Inside the handle of a stabilised fork, one part must hold the sideways drive and its pivot in line, carry the cell and stop the swinging arm. From the handle's rear tip on the seam (y forward, z up), it takes an upright gearmotor, 10 x 21 mm, at y 22 with its face at z −0.75, a 3.5 nose and two M1.6 holes 7 apart; a 2 x 16 pivot pin at y 48, exactly 26 from the motor, under a bush flange at z −6.85; a bridge plate with its underside at z 4.1 in front and 2.1 at the rear; four case screws at x ±14.6, y 20.5 and 59; a 10 x 5.2 sensor board beside the motor, its chip under a 2 x 6 magnet at x 11.7, y 26.3, which swings about the pivot with its underside at z 0.5; and a cell, 27 wide and 20 high, behind y 15. A motor housing swings above z −8.6 between y 34 and 46, and the arm's neck, 9.4 wide with its underside at z −4.6, must stop at about 8° near y 61.5 with 94 N sideways; 20,000 a year.

Motor and pivot must stay 26 mm apart for the gears to mesh, so both belong in one stiff piece. I mould it in PA6-GF30 and ream the motor's pilot and the pin's hole in one jig.

A single 1.5 mm plate steps to suit what moves above it: z −3 beside the motor, −9 under the swinging housing and −5.8 below the neck, where it is the lower stop. The motor hangs in a tower with a 1.2 mm wall.

The pin's hole is 3.65 deep and ends in a smaller one, which leaves a shoulder for the pin and lets chips out. Four posts carry the bridge. The front pair stands at x ±8.7, about 1.9 from the neck, and so serves as the yaw stops; the bridge ties their tops against the 94 N. A wall 18 mm wide hangs from the rear edge and gives the cell a face to stick to.

CAD program (CadQuery, mm):

```python
"""Frame."""

import math
import cadquery as cq

YAW_Y = 48
DRAFT = 1
BORE_DRAFT = 0.7
PLAY = 0.1  # a side, where mouldings locate each other
BOSS_X, BOSS_FRONT_Y, BOSS_REAR_Y = 14.6, 59, 20.5
SPIGOT_D, SPIGOT_H = 4.4, 0.6  # under the frame's rear ears
RIB_T = 1.1
TAP_PILOT = 1.6
TAP_CLEAR = 2.2
POST_CORED = 7.5
SMALL_CLEAR = 1.8
MODULE = 0.5
PINION_TEETH = 10
YAW_TEETH = 94
MOTOR_D = 10
MOTOR_HOLES = 7
PILOT_HOLE = 3.52  # for the nose; it is reamed in one jig with the joint's pivot, which sets the gears' centres
MOTOR_WALL = 1.2
YAW_MOTOR_Y, YAW_MOTOR_Z = YAW_Y - MODULE * (PINION_TEETH + YAW_TEETH) / 2, -0.75
PIN_D = 2
PIN_L = 16
PIN_HOLE = 2.02
BUSH_FLANGE_D = 5
BUSH_FLANGE_T = 0.75
LEAD_IN = 0.3
YAW_MAGNET = (11.7, 26.3, 1.5)
PLATE = 1.5
DECK_Z, BASE_Z, SILL_Z = -3, -9, -5.8
DECK_REAR, DECK_FRONT, DECK_HALF, BASE_HALF = 15.6, 28.6, 11, 6.5
BASE_REAR, BASE_FRONT, SILL_REAR, SILL_FRONT = 32, 55.5, 58.5, 63.5
EAR_D, TOWER_D, POST_D = 4.6, 12.6, 4.2
TOWER_BEVEL = 0.8  # the yaw magnet and its lug swing in over the tower's rim
FRONT_POST, REAR_POST = (8.7, 61.5), (8.9, 18.6)
CELL_WALL_W, CELL_WALL_T, CELL_WALL_Z = 18, 1.2, -14
YAW_PIN_Z = -10.5
BRIDGE_Z = 5.6
BRIDGE_EAR_Z = 3.6
HUB_LOW = -6.1
HALL_T = 1
HALL_L = 10
HALL_W = 5.2
HALL_CHIP = 2.6
HALL_WIRES = 6.9


def tan(degrees):
    return math.tan(math.radians(degrees))


def pair(x, y):
    return [(-x, y), (x, y)]


def both_sides(points):
    """A right half outline and its mirror image."""
    return [*points, *((-x, y) for x, y in points[::-1] if x)]


def taper(points, d, tip, root, draft=DRAFT):
    """Upright bosses or core pins, d across at the tip, that grow toward the root."""
    h = abs(root - tip)
    cone = cq.Solid.makeCone(d / 2, d / 2 + h * tan(draft), h, cq.Vector(0, 0, tip), cq.Vector(0, 0, root - tip))
    return cq.Workplane("XY").pushPoints(points).eachpoint(lambda loc: cone.moved(loc))


def lead_in(points, d, mouth, way):
    """The chamfer of upright holes whose mouths look up (way = 1) or down."""
    return taper(points, d - 0.2, mouth - way * (LEAD_IN + 0.1), mouth + way * 0.1, 45)


def drill(points, d, z, length):
    """Upright cylinders, centred on height z."""
    return cq.Workplane("XY", origin=(0, 0, z)).pushPoints(points).circle(d / 2).extrude(length / 2, both=True)


def frame_line(drop):
    """The frame's plate from the side, as (y, z): its top face, or a line that far under it."""
    slant = 0.75 * drop
    return [(DECK_REAR - 5, DECK_Z - drop), (DECK_FRONT + PLATE - slant, DECK_Z - drop), (BASE_REAR - slant, BASE_Z - drop),
            (BASE_FRONT + slant / 2, BASE_Z - drop), (SILL_REAR + slant / 2, SILL_Z - drop), (SILL_FRONT + 5, SILL_Z - drop)]


YAW_HALL_X = YAW_MAGNET[0] - HALL_CHIP  # its inner end
PIN_SEAT_TOP = HUB_LOW - BUSH_FLANGE_T

front_ears, rear_ears = pair(BOSS_X, BOSS_FRONT_Y), pair(BOSS_X, BOSS_REAR_Y)
shelf_x, shelf_y = YAW_HALL_X + HALL_L - 0.4, YAW_MAGNET[1] - HALL_W / 2

outline = (
    cq.Workplane("XY", origin=(0, 0, 2 * BASE_Z))
    .polyline(both_sides([(DECK_HALF, DECK_REAR), (DECK_HALF, DECK_FRONT), (BASE_HALF, DECK_FRONT), (BASE_HALF, BOSS_FRONT_Y + 0.2), (BOSS_X, BOSS_FRONT_Y + 0.2),
                          (BOSS_X, BOSS_FRONT_Y + EAR_D / 2), (FRONT_POST[0] + POST_D / 2, SILL_FRONT + 0.3)]))
    .close()
    .extrude(-2 * BASE_Z)
    .pushPoints([(0, BOSS_REAR_Y)])
    .slot2D(2 * BOSS_X + EAR_D, EAR_D)
    .extrude(-2 * BASE_Z)
    .pushPoints([(0, shelf_y - RIB_T - PLAY)])  # shelf for the yaw Hall board
    .rect(shelf_x, DECK_FRONT - shelf_y + RIB_T + PLAY, centered=False)
    .extrude(-2 * BASE_Z)
)
frame = (
    cq.Workplane("YZ")
    .polyline([*frame_line(PLATE), *frame_line(0)[::-1]])
    .close()
    .extrude(2 * DECK_HALF, both=True)
    .intersect(outline)
)

# front ears
frame = frame.union(drill(front_ears, EAR_D, SILL_Z - PLATE / 2, PLATE))

# spigots
spigot_draft = math.degrees(math.atan(0.1 / SPIGOT_H))
frame = frame.union(taper(rear_ears, SPIGOT_D - 0.2, DECK_Z - PLATE - SPIGOT_H, DECK_Z - PLATE, spigot_draft))

# wall that carries the cell
frame = frame.union(
    cq.Workplane("XY", origin=(0, DECK_REAR + CELL_WALL_T / 2, DECK_Z - PLATE))
    .rect(CELL_WALL_W, CELL_WALL_T)
    .extrude(CELL_WALL_Z - DECK_Z + PLATE, taper=BORE_DRAFT)
)

# corner that locates the Hall board
corner_x, corner_y = YAW_HALL_X - PLAY - RIB_T, shelf_y - PLAY
frame = frame.union(
    cq.Workplane("XY", origin=(corner_x, corner_y, DECK_Z)).box(RIB_T, HALL_W - 1, HALL_T - 0.2, centered=False)
).union(
    cq.Workplane("XY", origin=(corner_x, corner_y - RIB_T, DECK_Z)).box(HALL_CHIP + 1.5, RIB_T, HALL_T - 0.2, centered=False)
)

# way for its leads
frame = frame.cut(
    cq.Workplane("XY", origin=(YAW_HALL_X + HALL_WIRES - 1.2, shelf_y + 0.3, DECK_Z))
    .box(HALL_L, HALL_W, 3 * PLATE, centered=(False, False, True))
)

# tower for the yaw motor
motor = [(0, YAW_MOTOR_Y)]
tower = taper(motor, TOWER_D, YAW_MOTOR_Z + MOTOR_WALL, DECK_Z - PLATE / 2).faces(">Z").edges().chamfer(TOWER_BEVEL)
frame = (
    frame.union(tower)
    .cut(taper(motor, MOTOR_D + 2 * PLAY, YAW_MOTOR_Z, DECK_Z - 2 * PLATE))
    .cut(drill(motor, PILOT_HOLE, YAW_MOTOR_Z, 2 * MOTOR_WALL + 1))
    .cut(drill(pair(MOTOR_HOLES / 2, YAW_MOTOR_Y), SMALL_CLEAR, YAW_MOTOR_Z, 2 * MOTOR_WALL + 1))
)

# seat of the yaw pin
pin = [(0, YAW_Y)]
frame = (
    frame.union(taper(pin, BUSH_FLANGE_D, PIN_SEAT_TOP, BASE_Z - 0.5))
    .union(taper(pin, BUSH_FLANGE_D - 0.8, YAW_PIN_Z - 0.6, BASE_Z - 1))
    .cut(lead_in(pin, PIN_HOLE, PIN_SEAT_TOP, 1))
    .cut(drill(pin, PIN_HOLE, YAW_PIN_Z + PIN_L / 2, PIN_L))
    .cut(drill(pin, PIN_D - 0.4, YAW_PIN_Z, PLATE * 2))  # lets the chips out, and leaves the pin a shoulder
)

for post, top, foot in ((FRONT_POST, BRIDGE_Z - PLATE, SILL_Z), (REAR_POST, BRIDGE_EAR_Z - PLATE, DECK_Z)):
    posts = pair(*post)  # the front posts are also the yaw stops
    frame = (
        frame.union(taper(posts, POST_D - 0.2, top, foot - 0.5, BORE_DRAFT))
        .cut(taper(posts, TAP_PILOT - 0.1, top - POST_CORED, top + 1, BORE_DRAFT))
        .cut(lead_in(posts, TAP_PILOT + 0.1, top, 1))
    )

for ears, ear_z in ((front_ears, SILL_Z), (rear_ears, DECK_Z)):
    frame = frame.cut(drill(ears, TAP_CLEAR, ear_z, 4 * PLATE))

result = frame
```
